We need the moving half of a drone arm's fold joint, 1,800 a year. With the joint face and arm axis as datum, it holds a 40 x 1.5 mm aluminium tube that starts 10 mm beyond the face, and turns on an 8 mm pin 33.5 mm below the axis, in a fork with a 14.2 mm slot. It also carries a 10 mm wide latch lever on a 5 mm pin, 13 mm beyond the face and 33 mm up, and that lever's 6 mm coil spring, 26 mm beyond the face. Hanging at 90 degrees, the arm must come to rest on a flat pad of the fixed half, 23.5 mm below its axis. Flight puts 104 N m on the joint, closing it, and 2.1 kN on the pin; on the ground the latch pin holds 200 N. An 11 mm cable sleeve passes through, and the joint lives outdoors.

One milled piece of 6061-T6, anodised, keeps pin, face and latch in register. The tube is glued 55 mm deep into a 40.3 mm bore and backed by an M5 cross bolt. Its 7.2 mm hole takes a 7 x 0.9 mm steel tube, 42.8 mm long, round the bolt, which so clamps the steel and not the thin arm.

The lug is 14 mm wide, leaving 0.1 mm a side in the fork; 2.1 kN on an 8 mm pin is 19 MPa of bearing pressure.

A pointed heel grows from the lug. At 90 degrees its face lies flat on the fixed pad, 6 to 14 mm from the pin. That is a short lever, so the arm has to be lowered by hand and not dropped.

The ear on top runs 32 mm back, far enough to hold both the latch pin and a 1.5 mm deep seat for the spring. Its 10.4 mm slot guides the lever. The 33 mm bore is rounded at the face for the cable sleeve.

The part in CadQuery (millimetres):

```python
"""Folding hinge."""

import math
import cadquery as cq

LEAD_IN = 0.5
SLEEVE_D, SOCKET_D, SOCKET_FLOOR, HINGE_BORE, MOUTH_ROUND = 44, 40.3, 10, 33, 2
CRUSH_HOLE = 7.2
FOLDING_L = 65
FOLDING_BOLT = 53
SPOT_Y, SPOT_D, PAD_Z, BLEND_R = 21.4, 10, 23.5, 6.5
PIN_Z, PIN_D, LUG_R, LUG_FLAT, LUG_ROOT, FORK_W, LUG_W = -33.5, 8, 9.5, 9, 22, 30, 14
HEEL = (6, 14)  # the stop's face, from and to below the pin; the arm is lowered onto it by hand
EAR_W = 26
EAR_SLOT = 10.4
LATCH_Z = 33
DOWEL_D = 5
LATCH_X = 13
FOLDING_EAR = 32
DOWEL_PRESS = 0.02  # m6 dowels in holes reamed so much under size
SPRING_X = 26
SPRING_D = 6
SPRING_SEAT = 1.5


def sin(angle):
    return math.sin(math.radians(angle))


def cos(angle):
    return math.cos(math.radians(angle))


def across(x, z, diameter, length, y=0):
    """A round bar lying across the arm, centred on the given place."""
    return cq.Workplane("XZ", origin=(x, y, z)).circle(diameter / 2).extrude(length / 2, both=True)


def pad(width, up, reach):
    """The sleeve's round with a flat pad above (up = 1) or below (up = -1), blended into it."""
    r = SLEEVE_D / 2
    blend_y = width / 2 + BLEND_R
    blend_z = math.sqrt((r + BLEND_R) ** 2 - blend_y ** 2)
    y, z = (c * r / (r + BLEND_R) for c in (blend_y, blend_z))
    return (
        cq.Workplane("YZ")
        .moveTo(width / 2, up * PAD_Z)
        .lineTo(width / 2, up * blend_z)
        .tangentArcPoint((y, up * z), relative=False)
        .threePointArc((0, -up * r), (-y, up * z))
        .tangentArcPoint((-width / 2, up * blend_z), relative=False)
        .lineTo(-width / 2, up * PAD_Z)
        .close()
        .extrude(reach)
    )


def sleeve(length, ear, bolt):
    """One half of the fold: a round sleeve with a pad above and below."""
    socket = (
        cq.Workplane("XY")
        .polyline([(0, 0), (0, HINGE_BORE / 2), (SOCKET_FLOOR, HINGE_BORE / 2), (SOCKET_FLOOR, SOCKET_D / 2),
                   (length - LEAD_IN, SOCKET_D / 2), (length, SOCKET_D / 2 + LEAD_IN), (length, 0)])
        .close()
        .revolve(360, (0, 0, 0), (1, 0, 0))
    )
    half = (
        cq.Workplane("YZ")
        .circle(SLEEVE_D / 2)
        .extrude(length)
        .union(pad(EAR_W, 1, ear))
        .union(pad(FORK_W, -1, LUG_ROOT))
        .cut(socket)
        .faces("<X")
        .edges(cq.selectors.NearestToPointSelector((0, 0, 0)))
        .fillet(MOUTH_ROUND)  # the harness slides over it
    )
    half = half.cut(across(bolt, 0, CRUSH_HOLE, 2 * SLEEVE_D))
    for y in (SPOT_Y + 2, -SPOT_Y - 2):
        half = half.cut(across(bolt, 0, SPOT_D, 4, y))
    return half


def on_lug(angle):
    """A point on the lug's round, at an angle from straight below the pin."""
    return LUG_R * sin(angle), PIN_Z - LUG_R * cos(angle)


def fold_lug():
    """The lug round the fold pin, with its web back to the pad."""
    heel = PIN_Z + PAD_Z
    return (
        cq.Workplane("XZ")
        .moveTo(0, -PAD_Z)
        .lineTo(LUG_ROOT, -PAD_Z)
        .lineTo(LUG_ROOT, -PAD_Z - 1.5)
        .lineTo(*on_lug(45))
        .threePointArc(on_lug(35), on_lug(25))
        # the heel that meets the fixed half's pad when the arm hangs
        .lineTo(heel + 3, PIN_Z - HEEL[1])
        .lineTo(heel, PIN_Z - HEEL[1])
        .lineTo(heel, PIN_Z - HEEL[0])
        .lineTo(-LUG_R, PIN_Z)
        .threePointArc(on_lug(-135), (-math.sqrt(LUG_R ** 2 - LUG_FLAT ** 2), PIN_Z + LUG_FLAT))
        .lineTo(0, PIN_Z + LUG_FLAT)
        .close()
        .extrude(LUG_W / 2, both=True)
    )


ear = (
    cq.Workplane("XY", origin=(0, 0, PAD_Z))
    .box(FOLDING_EAR, EAR_W, LATCH_Z + 7 - PAD_Z, centered=(False, True, False))
    .faces(">Z")
    .edges("|Y")
    .fillet(4)
)
ear_slot = cq.Workplane("XY", origin=(0, 0, PAD_Z)).box(80, EAR_SLOT, 30, centered=(True, True, False))
spring_seat = (
    cq.Workplane("XY", origin=(SPRING_X, 0, PAD_Z))
    .circle(SPRING_D / 2 + 0.25)
    .extrude(SPRING_SEAT, both=True)
)

result = (
    sleeve(FOLDING_L, FOLDING_EAR, FOLDING_BOLT)
    .union(fold_lug())
    .union(ear)
    .cut(ear_slot)
    .cut(spring_seat)
    .cut(across(0, PIN_Z, PIN_D, 50))
    .cut(across(LATCH_X, LATCH_Z, DOWEL_D - DOWEL_PRESS, 50))
)
```
